- Four of these carry a bench instrument of 7.1 kg and keep it from sliding. 8,000 a year.
- Each sits under a flat metal face that must stand 6 mm above the bench.
- An M4 pan-head screw, driven from below, enters that face. Its head is 8 mm across and 3.2 mm high, and must never touch the bench.
- On an uneven bench two feet carry everything: 35 N each.
- The bench is wiped with 70% ethanol, and drops of immersion oil reach it.

The screw head has to disappear inside 6 mm of height. I leave a 2 mm floor under the metal face and a recess 4 mm deep, so the 3.2 mm head ends 0.8 mm above the bench.

NBR suits this place because it resists oil, and it is moulded in one piece. The recess opens from 8.6 to 9 mm and the outside widens from 14.5 mm at the bench to 16 mm at the top, so both leave the mould freely. A 1.5 mm radius rounds the lower edge.

The flat that touches the bench is about 47 mm², so 35 N gives 0.75 MPa there. The screw is fixed to the metal face, so all 6 mm of rubber count. At an assumed modulus of 5 MPa the lowest 1.5 mm, taken as that thin throughout, shortens by 0.75 / 5 x 1.5 = 0.23 mm. Above the rounded edge the section is at least 110 mm², which gives 0.32 MPa, and the other 4.5 mm shorten by at most 0.32 / 5 x 4.5 = 0.29 mm. Together that is about 0.5 mm, so the screw head stays clear by 0.3 mm.

CAD program (CadQuery, mm):

```python
"""Foot."""

import cadquery as cq

FOOT_H = 6

result = (
    cq.Workplane("XZ")
    .polyline([
        (9 / 2, 0),
        (14.5 / 2, 0),
        (16 / 2, FOOT_H),
        (4.2 / 2, FOOT_H),
        (4.2 / 2, 4),
        (8.6 / 2, 4),
    ])
    .close()
    .revolve(360, (0, 0, 0), (0, 1, 0))
    .faces("<Z")
    .edges(cq.selectors.RadiusNthSelector(-1))
    .fillet(1.5)
)
```
